Two of these beams form the long sides of a palletizer's rising frame, each hung near its ends from supports 2,850 mm apart. A linear rail 3,000 mm long lies along the top on a seat 100 mm wide, and a loaded carriage running on it bends the beam with up to 4.5 kN m. Two cross tubes 100 mm high are welded between the inner flanks, flush with the beams' undersides; the rear one is 250 mm wide, with its middle 2,620 mm from the front end. On the outer flank of one beam a cable duct is held by three M5 screws, 1,100, 1,825 and 2,550 mm from the front end and 12 mm above mid-height; 400 beams a year, for indoor use.

Every kilogram here is lifted on each cycle, so I want depth rather than wall thickness. A 100 × 180 × 3 tube in S235 has a section modulus of about 81 cm³. At 4.5 kN m that gives 55 MPa, well under the 235 MPa yield, before counting any help from the rail seat.

The 100 mm width matches the seat. Its edges stand over the tube's two side walls, so the carriage's load goes straight down into them instead of denting the thin top.

The tube is sawn square to 3,000 mm, the length of the rail. Three 7 mm holes in one flank take M5 blind rivet nuts, because a 3 mm wall is too thin for a good thread and the inside can't be reached. Both beams are drilled alike, so the shop keeps one part. Only one carries the duct; the welding drawing must show the other turned end for end, so that its empty holes face outward too, 450, 1,175 and 1,900 mm from the front end, where nothing is fixed. Left unturned, its hole at 2,550 mm would cut into the top weld of the rear cross tube: the hole starts 98.5 mm above the beam's underside, and the tube's top is at 100 mm.

CAD program (CadQuery, mm):

```python
"""Lift beam."""

import cadquery as cq

RIVET_NUT = {5: (7, 12), 6: (9, 14), 8: (11, 16)}
LIFT_TUBE = (100, 180, 3)
LIFT_X = -200
LIFT_L = 3000
BEAM_DUCT_SCREWS = (900, 1625, 2350)


def box_section(size, length):
    w, h, wall = size
    outer = cq.Workplane("YZ").rect(w, h).extrude(length).edges("|X").fillet(2 * wall)
    inner = cq.Workplane("YZ").rect(w - 2 * wall, h - 2 * wall).extrude(length).edges("|X").fillet(wall)
    return outer.cut(inner)


# The beam without the duct must be welded in turned end for end, so that these holes face outward there too
holes = (
    cq.Workplane("XZ", origin=(0, -LIFT_TUBE[0] / 2, 0))
    .pushPoints([(x - LIFT_X, 12) for x in BEAM_DUCT_SCREWS])
    .circle(RIVET_NUT[5][0] / 2)
    .extrude(-LIFT_TUBE[2])
)

result = box_section(LIFT_TUBE, LIFT_L).cut(holes)
```
